Seven of these carry the moving parts of a 3D printer along aluminium rails, 21 a year in all. They must run quietly without grease and guide sideways as well as carry.

- Track: the open mouth of a rail's slot, 6.2 mm wide, with edges rounded to 0.4 mm.
- The axle's centre stands 9.7 mm from the rail's face.
- Bearing: 625, which is 5 x 16 x 5 mm, with a shield 13 mm across. It must not creep out under side load.
- Speed 100 mm/s. In normal moves the radial load is about 25 N.
- If the drive stalls, a wheel can see about 580 N.
- The running surface takes a preload of 0.07 mm, set at the axle.

Running dry on aluminium edges suits acetal, and 21 a year suits the lathe. The bearing's seat and the running surface are turned true to each other.

The wheel is 23 mm across and 7 mm wide, with a crown of 4 mm radius. The crown dips 1.8 mm into the mouth and rests on both edges, so it centres itself. The same contact carries the load and guides sideways.

The bearing is pressed into a 15.92 mm seat against a lip with a 14 mm opening. The lip touches only the outer ring. On the other side a hot cone stakes the rim in to 15.2 mm, which traps the ring without a clip.

At 580 N the seat sees 580/(16 x 5) = 7.3 MPa, which is harmless. The narrow contact on the rail's edges is the weak place. Whether 580 N leaves dents there is to be tested.

The part in OpenSCAD (millimetres):

```openscad
// Wheel.

$fn = 96;

B625 = [5, 16, 5, 8.5, 13];
WHEEL_D = 23;
WHEEL_W = 7;
CROWN_R = 4;
WHEEL_SEAT = 15.92;
WHEEL_LIP = 14;
STAKE_D = 15.2;
STAKE_H = 0.3;
STAKE_MOUTH = 17.4;

eps = 0.01;

// The room for a 625 bearing, which is pressed in from above against a lip; a hot cone then stakes the mouth over its outer ring.
module bearing_seat() {
    floor_z = -B625[2] / 2;
    r = WHEEL_SEAT / 2;
    top = WHEEL_W / 2;
    rotate_extrude()
        polygon([
            [0, -WHEEL_W],
            [WHEEL_LIP / 2, -WHEEL_W],
            [WHEEL_LIP / 2, floor_z],
            [r, floor_z],
            [r, -floor_z],
            [STAKE_D / 2, -floor_z],
            [STAKE_D / 2, STAKE_H - floor_z],
            [STAKE_MOUTH / 2, top],
            [STAKE_MOUTH / 2, top + eps],
            [0, top + eps]
        ]);
}

// The solid wheel, with its crowned tread.
module crowned_disc() {
    steps = 32;
    edge_angle = asin(WHEEL_W / 2 / CROWN_R);
    rotate_extrude()
        polygon([
            [0, WHEEL_W / 2],
            [0, -WHEEL_W / 2],
            for (i = [0 : steps])
                let (a = edge_angle * (2 * i / steps - 1))
                [WHEEL_D / 2 - CROWN_R + CROWN_R * cos(a), CROWN_R * sin(a)]
        ]);
}

difference() {
    crowned_disc();
    bearing_seat();
}
```
